One shaft carries the whole hip of a bench-top walking machine of about 1.6 kg. Distances are from its middle. The outer legs clamp on it with slit bosses, 22 mm wide with a 10 mm bore, centred 64 mm to each side; through it these two legs swing as one. The inner legs turn round it on two ball bearings of 10 mm bore that lie between 28 and 33 mm on each side, kept in place by collars with set screws. The bearings must slide on by hand. A blow at the end of each stride can twist the shaft with up to 3 N m. Two a year are needed, for dry rooms.

The bearings and clamps fix the outside, so the shaft is one plain diameter of 9.99 mm from end to end. At 0.01 mm under the bearings' bore, they slide on without shake. The length is 150 mm, flush with the outer faces of the clamped bosses, and both ends have a 0.4 mm lead-in.

The inside is free. An 8 mm bore cuts the weight from about 93 g to 33 g. The 1 mm wall still has a torsion modulus of 115 mm³, so 3 N m gives 26 MPa, little for 304 stainless steel. That steel also needs no coating, which would spoil the fit.

It is turned, with the outside finished to size. There are no flats or keyways: the clamps grip at any angle, so the legs can be lined up on assembly.

CAD program (build123d, mm):

```python
"""Small hip shaft."""

from build123d import *

LEAD = 0.4
S_HIP_BEARING = (10, 19, 5, 12.9)  # 6800
SEAT_FIT = 0.01  # the shaft is so much under the bearings' bore (g6)
S_OUTER_X = 64
S_BOSS_W = 22
S_SHAFT_BORE, S_JOURNAL = 8, S_HIP_BEARING[0] - SEAT_FIT


def round_at(sketch, point, r):
    fillet(sketch.vertices().sort_by_distance((*point[:2], 0))[0], r)


def outline(*corners):
    """A closed sketch through corners (u, v) or (u, v, radius)."""
    with BuildSketch() as s:
        Polygon(*[c[:2] for c in corners], align=None)
        for c in corners:
            if len(c) > 2:
                round_at(s, c, c[2])
    return s.sketch


def mirrored(*half):
    """A closed sketch that is alike on both sides of u = 0."""
    return outline(*half, *[(-c[0], *c[1:]) for c in reversed(half)])


S_SHAFT_END = S_OUTER_X + S_BOSS_W / 2

with BuildPart() as p:
    r = S_JOURNAL / 2
    revolve(mirrored((S_SHAFT_END, S_SHAFT_BORE / 2), (S_SHAFT_END, r - LEAD), (S_SHAFT_END - LEAD, r)), Axis.X)

result = p.part
```
